A tool head folds about a horizontal hinge shaft, driven by a gearmotor through two spur gears. This part houses the gears and carries the motor. Positions are from the hinge axis.

- Hinge shaft: 25 mm, turning in this part.
- Gear on that shaft: 90 mm over the teeth, 24 wide.
- Pinion: 28.4 mm behind and 57.1 below, 47.5 mm over the teeth, on a 30 mm shaft that leads to the motor.
- Motor: flat face with M6 threads on a 64 mm square round the pinion's axis, 5 kg.
- Carriage: its flat underside lies 30 mm below the axis and starts 89 mm behind it, with three 6.6 mm holes 103, 125 and 147 mm behind the axis, in line with the middle of the gear's width.
- Peak hinge torque 340 N m, so the teeth push with 8 kN.
- Grease must stay in and dirt out.
- Two a year.

With 8 kN between the teeth, the two axes must not spread. One aluminium block holds both, and its gear room, bush seat and dowel holes are machined in one set-up. The motor's four sunk screws alone would let the pinion shift: at about 8 kN each they grip with 4 x 8 x 0.15 = 4.8 kN, 3.2 kN too little. So two dowels, 8 x 20 mm, place the motor, level with the pinion's axis and 32 mm to either side of it. They are pressed into the floor from the room, flush with it, and stand 8 mm into the motor, which must be ordered with two holes to match, 8 H7 and 10 mm deep. Each takes 4 kN of the teeth's push and 170 / 0.064 = 2.7 kN from the motor's torque of 170 N m. That is at most 6.7 kN, or 105 N/mm2 in the motor's holes, which even aluminium bears.

The room has a radius of 47 mm round the gear, 2 mm clear of the teeth. Round the pinion it opens to an 80 mm square, so the motor's four screws can be put in from inside, with their heads sunk in the floor. The walls are 8 mm thick. The floor is 12 mm, which gives the hinge shaft's bush its full length; a 36 mm hole passes the pinion's shaft. The open side takes a screwed lid. It leaves a 1 mm gap round the gear's hub, so the grease must be stiff. Left open, that gap would also let dirt in, which the brief forbids. The lid's designer is therefore asked for a felt ring, 40 mm in bore, 60 outside and 3 thick, glued to the lid's outside round the hub. It clears the hub's cross pin, which begins 4 mm from the lid, by 1 mm.

Only the torque and the drive's weight leave the case. A tail reaches back under the carriage with three M6 threads, which share about 340 / 0.125 = 2.7 kN.

The model, in CadQuery:

```python
"""Fold case. Rides on the hinge shaft and carries the gearmotor, so that the teeth's force stays in it; its tail takes the torque to the carriage.
x points to the rear and y up, with the hinge axis at x = -103, y = 1850; the open side lies on z = 0 and the motor's face on z = 38."""

import math
import cadquery as cq

PITCH = {3: 0.5, 4: 0.7, 5: 0.8, 6: 1, 8: 1.25, 10: 1.5}  # ISO 261, coarse
CLEAR = {3: 3.4, 4: 4.5, 5: 5.5, 6: 6.6, 8: 9, 10: 11}  # ISO 273, medium
SUNK_HEAD = 2.24  # ISO 10642, times the thread
LEAD_IN = 0.5
HEAD_MOTOR = (86, 25, 76, 340, 64)
MAST_TOP = 1650
CAP_H = 85
NECK_H = 31
BED_Z = MAST_TOP + CAP_H + NECK_H
BED_H = 38
BLOCK = (32, 58.8, 16)
CARRIAGE_Z = BED_Z + BED_H + BLOCK[2]
HINGE_Y = -103
HINGE_Z = 1850
FOLD_MODULE = 2.5
FOLD_GEAR_N = 34
FOLD_PINION_N = 17
FOLD_GEAR_X = 92
FOLD_GEAR_T = 24
FOLD_C, FOLD_DIP = FOLD_MODULE * (FOLD_GEAR_N + FOLD_PINION_N) / 2, 6 * 360 / FOLD_GEAR_N  # the pinion, behind and under the hinge
FOLD_ROOM_R = 47
FOLD_ROOM_W = 80
FOLD_WALL = 8
FOLD_FLOOR = 12
FOLD_BUSH = (25, 28, 12)
FOLD_DOWEL, FOLD_DOWEL_X = 8, 32  # two of them place the motor, one on each side of the pinion's axis
PIN_FIT = 0.02  # a pin is m6, and the hole that keeps it is reamed under size
FOLD_SCREW_X = 104
FOLD_SCREW_YS = (0, 22, 44)
BOTH = (-1, 1)


def polar(r, angle):
    return r * math.cos(math.radians(angle)), r * math.sin(math.radians(angle))


def corners(w, l):
    return [(i * w / 2, j * l / 2) for i in BOTH for j in BOTH]


def from_below(height):
    """A workplane that faces the open side; its y points down."""
    return cq.Workplane(cq.Plane((0, 0, height), (1, 0, 0), (0, 0, -1)))


def flipped(points):
    return [(x, -y) for x, y in points]


def seat(body, plane, points, d, lead=LEAD_IN):
    """A bore that something slides or is pressed into, with its lead-in."""
    return body.copyWorkplane(plane).pushPoints(points).cskHole(d, d + 2 * lead, 90)


def tapped(body, plane, points, m, depth):
    """Threads, plain at the major diameter; they are drilled three pitches deeper."""
    drill = round(m - PITCH[m] + 0.01, 1)
    return (
        body.copyWorkplane(plane)
        .pushPoints(points).hole(m, depth)
        .pushPoints(points).hole(drill, depth + 3 * PITCH[m])
    )


FOLD_CASE_X, FOLD_FLOOR_X = FOLD_GEAR_X - 1, FOLD_GEAR_X + FOLD_GEAR_T + 1
FOLD_MOTOR_X = FOLD_FLOOR_X + FOLD_FLOOR
FOLD_PINION_AT = (HINGE_Y + FOLD_C * math.cos(math.radians(FOLD_DIP)), HINGE_Z - FOLD_C * math.sin(math.radians(FOLD_DIP)))
FOLD_MOTOR_SCREWS = [(FOLD_PINION_AT[0] + u, FOLD_PINION_AT[1] + v) for u, v in corners(HEAD_MOTOR[4], HEAD_MOTOR[4])]
FOLD_LID_SCREWS = ([(HINGE_Y + u, HINGE_Z + v) for u, v in (polar(FOLD_ROOM_R + FOLD_WALL / 2, a) for a in (60, 180))]
                   + [(FOLD_PINION_AT[0] + u, FOLD_PINION_AT[1] + v) for u, v in (polar((FOLD_ROOM_W + FOLD_WALL) / 2, a) for a in (270, 0))])


def fold_room(wall, height):
    """Round the fold gear and the gearmotor's screws; its x points to the rear, its y up."""
    # the circle starts at its lowest point, inside the square
    gear = cq.Workplane(cq.Plane((HINGE_Y, HINGE_Z, 0), (0, -1, 0), (0, 0, 1))).circle(FOLD_ROOM_R + wall).extrude(height)
    motor = (
        cq.Workplane("XY", origin=(*FOLD_PINION_AT, 0))
        .rect(FOLD_ROOM_W + 2 * wall, FOLD_ROOM_W + 2 * wall)
        .extrude(height)
        .edges("|Z").fillet(8)
    )
    return motor.union(gear)


(y, z), rear = FOLD_PINION_AT, FOLD_SCREW_YS[-1] + 12
thick, depth = FOLD_MOTOR_X - FOLD_CASE_X, FOLD_FLOOR_X - FOLD_CASE_X

tail = (
    cq.Workplane("XY")
    .polyline([(y, z - 30), (rear, CARRIAGE_Z - 16), (rear, CARRIAGE_Z), (y, CARRIAGE_Z)])
    .close()
    .extrude(thick)
    .edges("|Z").edges(">X").edges("<Y").fillet(5)
    .edges("|Z").edges(">X").edges(">Y").fillet(2)
)
case = fold_room(FOLD_WALL, thick).union(tail)

# the inner corners, where the gear's round and the tail meet the motor's square
r, half = FOLD_ROOM_R + FOLD_WALL, FOLD_ROOM_W / 2 + FOLD_WALL
slope = (CARRIAGE_Z - 16 - (z - 30)) / (rear - y)
inner = [
    (y - half, HINGE_Z - math.sqrt(r**2 - (y - half - HINGE_Y) ** 2)),
    (HINGE_Y + math.sqrt(r**2 - (z + half - HINGE_Z) ** 2), z + half),
    (y + half, CARRIAGE_Z),
    (y + half, z - 30 + half * slope),
]
case = case.newObject([
    case.edges("|Z").edges(cq.selectors.NearestToPointSelector((u, v, thick / 2))).val()
    for u, v in inner
]).fillet(9)

case = case.cut(fold_room(0, depth))

floor = from_below(depth)
case = seat(case, floor, flipped([(HINGE_Y, HINGE_Z)]), FOLD_BUSH[1])
case = case.copyWorkplane(floor).pushPoints(flipped([(y, z)])).hole(36)
case = seat(case, floor, flipped([(y + i * FOLD_DOWEL_X, z) for i in BOTH]), FOLD_DOWEL - PIN_FIT)  # the dowels stand 8 mm into the motor
case = case.copyWorkplane(floor).pushPoints(flipped(FOLD_MOTOR_SCREWS)).cskHole(CLEAR[6], SUNK_HEAD * 6, 90)
case = tapped(case, from_below(0), flipped(FOLD_LID_SCREWS), 3, 8)
case = tapped(case, cq.Workplane("ZX", origin=(0, CARRIAGE_Z, 0)), [(FOLD_SCREW_X - FOLD_CASE_X, u) for u in FOLD_SCREW_YS], 6, 12)

result = case
```
